- Backs the upright joint between the front and rear halves of a robot's column cover. It closes the gap to splashes and keeps the edges level.
- One joint on each side of the robot: 400 a year.
- Cover halves: 3 mm ABS, inside radius 203 mm, 0.8 mm apart at the joint. They are straight from 354 to 1,044 mm above the floor and flare out below that, down to their lower edge at 289 mm.
- The rear half goes on first. The front half follows from ahead and must come off again for service.
- Inside, a round plate of 200 mm radius lies at 1,037 to 1,040 mm.
- Someone may push a cover's edge inward with 100 N.

Since the front half must come off, the strip can be bonded to one half only. It goes on the rear one, and the front half simply laps over it.

It is 2 mm ABS, the covers' own plastic, so solvent or glue bonds it well. I laser-cut it flat, 759 mm long, and bend it hot over a block with the covers' inside shape, flare included, so that it lies against both halves without forcing them.

Thirty millimetres of width gives nearly 15 mm on each side of the gap. The strip runs the joint's whole length, from 289 to 1,044 mm. From 365 to 1,025 mm it could be a simple bend that ends below the round plate. But that would leave the joint open to splashes, and the front edge without support, for 76 mm below it and 19 mm above it.

So the strip's foot follows the flare, and its top passes the round plate with 1 mm to spare. While the rear half slides on, the strip's front edge passes the plate's widest point by only 0.4 mm. If a cover comes out tight, its free edge springs out and lets the strip by.

If the front edge is pushed with 100 N and that spreads over 100 mm, the strip bends with 100 × 8 / 67 = 12 MPa, which ABS takes. The 8 mm are the gap and half the front half's lap. At either end of the strip the push spreads over only 50 mm and gives 100 × 8 / 33 = 24 MPa, which ABS takes too. The strip supports the front edge only. A push on the rear edge moves strip and cover together.

The model, in CadQuery:

```python
"""Lap strip."""

import math
import cadquery as cq


WALL = 3
BASE_R = 225
COLUMN_R, COLUMN_Z, FLARE_Z, WAIST_Z, SEAM_Z, FLARE_EDGE, WAIST_BLEND = 206, 289, 304, 334, 1044, 10, 70
GRIP_R = 184
LAP_Z, LAP_H, LAP_W, LAP_T = 666.5, 755, 30, 2  # as long as the joint


def column(inset=0, bottom=COLUMN_Z - 1, top=SEAM_Z + 1):
    """The covers' round body with its flare, moved inward by inset, and 1 longer than the covers at each end."""
    shift = inset * math.tan(math.atan2(BASE_R - COLUMN_R, WAIST_Z - FLARE_Z) / 2)
    flare, waist = (BASE_R - inset, FLARE_Z - shift), (COLUMN_R - inset, WAIST_Z - shift)
    side = (
        cq.Sketch()
        .polygon([(0, bottom), (flare[0], bottom), flare, waist, (waist[0], top), (0, top), (0, bottom)])
        .vertices(cq.selectors.NearestToPointSelector((*waist, 0)))
        .fillet(WAIST_BLEND + inset)
        .reset()
        .vertices(cq.selectors.NearestToPointSelector((*flare, 0)))
        .fillet(FLARE_EDGE - inset)
        .reset()
    )
    return cq.Workplane("XZ").placeSketch(side).revolve(360, (0, 0, 0), (0, 1, 0))


# drawn on the -x side, away from the seam of the revolved faces
strip = (
    cq.Workplane("YZ", origin=(-GRIP_R, 0, LAP_Z))
    .rect(LAP_W, LAP_H)
    .extrude(-40)
    .edges("|X")
    .fillet(3)
    .intersect(column(WALL))
    .cut(column(WALL + LAP_T))
)

result = strip.rotate((0, 0, 0), (0, 0, 1), 180)
```
